- Carries the legs of a walking toy, one leg on each end; both legs swing 8° each way, 74 times a minute.
- Datum: the toy's centre plane.
- It passes through a two-part plastic case whose bores are 3.06 mm. Inside, the bores' faces stand 0.85 mm to either side of the datum, where a lead-in widens the bores to 3.95 mm; the case ends at 10 mm.
- Legs' hubs: bore 3.14 mm, from 10.25 mm out to at least 32.5 mm on each side.
- It must not wander sideways. The case is closed over it, then the legs are slid on from outside.
- Worst load: a child pushes a foot at floor level at the end of its swing. That puts 244 N fore and aft on the rod, 25 mm from the datum, and 114 N up or down, 32.7 mm from it.
- Dry indoor use. 400,000 a year.

A plain rod would need clips to hold it sideways. Here a collar of 5.6 × 1.5 mm at its middle is shut in between the two bores, with 0.1 mm of play on each side. One blow upsets it when the wire is headed, so it costs almost nothing at this volume.

The bores in the brief would set a diameter of 3 mm, but the worst push bends such a rod, so this one is 4 mm thick. The rod is 65 mm long, so it reaches the end of the shortest hubs, and both ends are bevelled 0.3 mm to find them.

Bending decides the steel and the diameter. At the case's face the worst push gives √((244 × 15)² + (114 × 22.7)²) = 4,480 N mm, and in a 3 mm rod 4,480/2.65 = 1,690 MPa. Soft wire would bend at a fraction of that, so I take 23MnB4 and harden it. With a yield of about 940 MPa a 3 mm rod still carries little more than half of the load, and a hard shove leaves it bent. At 4 mm the same push gives 4,480/6.28 = 713 MPa, about three quarters of the yield.

The rod doesn't enter the bores in the brief. So I ask the case's designer for bores of 4.06 mm with mouths of 4.95 mm, which the collar overlaps by 0.3 mm all round, and the legs' designer for hubs bored to 4.14 mm, all with the plastic round them as thick as now.

The model, in CadQuery:

```python
"""Hip rod. Its collar is shut in between the case's halves. It stands along z here, with the toy's centre plane at z = 0."""

import cadquery as cq

rod_d = 4  # at 3, a hard push on a foot would bend it
rod_long = 66
rod_collar = (5.6, 1.5)
rod_point = 0.3

collar = cq.Workplane("XY").cylinder(rod_collar[1], rod_collar[0] / 2)

rod = (
    cq.Workplane("XY")
    .cylinder(rod_long - 1, rod_d / 2)
    .faces("|Z")
    .edges()
    .chamfer(rod_point)
    .union(collar)
)

result = rod
```
